Users of a calf machine stand with the balls of their feet on a crossbeam and let their heels hang. This beam is the part to design.

Datum: the middle of the beam's length, on its centre line.

- It is welded between two upright end plates whose inner faces are 658 mm apart.
- Two treads of 1.5 mm aluminium lie on top, centred 185 mm either side of the datum. Each is 220 mm long, with a flat 70 mm wide. On the heel side it rolls down through 45° at an inside radius of 25 mm and needs support there.
- Four 4 mm blind rivets hold each tread, at ±76 mm along and ±15 mm across from its centre. They can be reached from above only.
- Load: 2.8 kN down, anywhere along the beam, in daily use.
- Indoors, with sweat and cleaning.
- 300 a year.

Feet need a broad top and a rounded edge, and the treads already ask for a 25 mm radius. Flat oval tube, 120 × 50 mm, gives both as sold: a 70 mm flat between two half-rounds. A rectangular tube would leave the rolled edge of the tread without support.

With 2.8 kN in the middle, the moment is 2,800 × 658 / 4 = 461 Nm. A 3 mm wall gives a section modulus of 14,200 mm³, so the stress is 32 MPa. That is low for S355, and leaves room for the welds at the ends.

The tube is sawn square to 658 mm. Eight 4.1 mm holes go through the top wall only, and the blind rivets spread inside the hollow. The holes nearest the middle are 109 mm away from it, clear of the highest moment. The beam is powder coated after the end plates are welded on.

CAD program (FreeCAD, mm):

```python
"""Toe beam."""

import FreeCAD as App
import Part
from FreeCAD import Vector

SIDES = (-1, 1)
TUBE = 50
PLATE = 6
HALF = TUBE / 2
RAIL_X = 360
TOE_W = 120
TOE_WALL = 3
TOE_LENGTH = 2 * (RAIL_X - HALF - PLATE)
TREAD_X = 185
TREAD_RIVETS = (152, 30)
RIVET_HOLE = 4.1


def pair(span):
    return [s * span / 2 for s in SIDES]


def slot_bar(width, height):
    x = -TOE_LENGTH / 2
    r = height / 2
    y = width / 2 - r
    edges = [
        Part.LineSegment(Vector(x, -y, -r), Vector(x, y, -r)).toShape(),
        Part.Arc(Vector(x, y, -r), Vector(x, y + r, 0), Vector(x, y, r)).toShape(),
        Part.LineSegment(Vector(x, y, r), Vector(x, -y, r)).toShape(),
        Part.Arc(Vector(x, -y, r), Vector(x, -y - r, 0), Vector(x, -y, -r)).toShape(),
    ]
    return Part.Face(Part.Wire(edges)).extrude(Vector(TOE_LENGTH, 0, 0))


TREAD_HOLES = [(x, y) for x in pair(TREAD_RIVETS[0]) for y in pair(TREAD_RIVETS[1])]

beam = slot_bar(TOE_W, TUBE).cut(slot_bar(TOE_W - 2 * TOE_WALL, TUBE - 2 * TOE_WALL))
rivets = [
    Part.makeCylinder(RIVET_HOLE / 2, TOE_WALL, Vector(s * TREAD_X + x, y, HALF - TOE_WALL))
    for s in SIDES
    for x, y in TREAD_HOLES
]

result = beam.cut(rivets)
Part.show(result)
```
